A furnace operator needs something to catch when drawing a small quartz glass sample boat out of a hot tube. Your part is that catch, fixed to the boat's end for life.

Datum: the upright axis of the seat in the boat's end, at rim height. The seat is a concave cylinder of 7 mm radius about this axis, 1.4 mm deep and 7.9 mm across at its widest, in a half-round neck that reaches 3.4 mm below the rim. Nothing may stand above the rim. The furnace floor is 12.7 mm below the datum.

The hook comes from above, is up to 5 mm thick, and its tip reaches 8 mm below its rod. It pulls outward with 5 N. The catch must also lift the full boat level: 0.4 N acting 39 mm inward. Temperature reaches 1100 °C, in oxygen or vacuum. We need 2,000 a year.

With the boat in quartz glass, the catch should be the same: the two can be flame-welded, and they expand alike up to 1100 °C.

A flat ring lets the hook drop in from above. Its 14 mm outside diameter fits the 7 mm seat, so a plain slice of heavy-wall tube does the job with no bending. The 8 mm hole clears a 5 mm hook by 3 mm and leaves a band 3 mm wide.

At 3 mm thick, the ring fits the neck's 3.4 mm depth at mid-width. The hook's tip reaches 5 mm below it and stays 4.7 mm clear of the floor.

A 5 N pull bends the band by 5 × 5.5 / π = 8.8 N·mm; over 3 × 3² / 6 = 4.5 mm³ that is about 2 MPa. The level lift bends both sides together by 0.4 × 39 = 15.6 N·mm, or 1.7 MPa. Edges are eased to 0.4 mm against chipping.

The model, in FreeCAD:

```python
"""Pull ring. Origin in the middle of its top."""

import FreeCAD as App
import Part
from FreeCAD import Vector

RING_D = 14
HOLE_D = 8  # takes a pull rod's hook of 3 to 5
RING_T = 3
RING_EDGE_R = 0.4

ring = Part.makeCylinder(RING_D / 2, RING_T, Vector(0, 0, -RING_T))
ring = ring.cut(Part.makeCylinder(HOLE_D / 2, RING_T, Vector(0, 0, -RING_T)))
ring = ring.makeFillet(RING_EDGE_R, [e for e in ring.Edges if isinstance(e.Curve, Part.Circle)])

result = ring
Part.show(result)
```
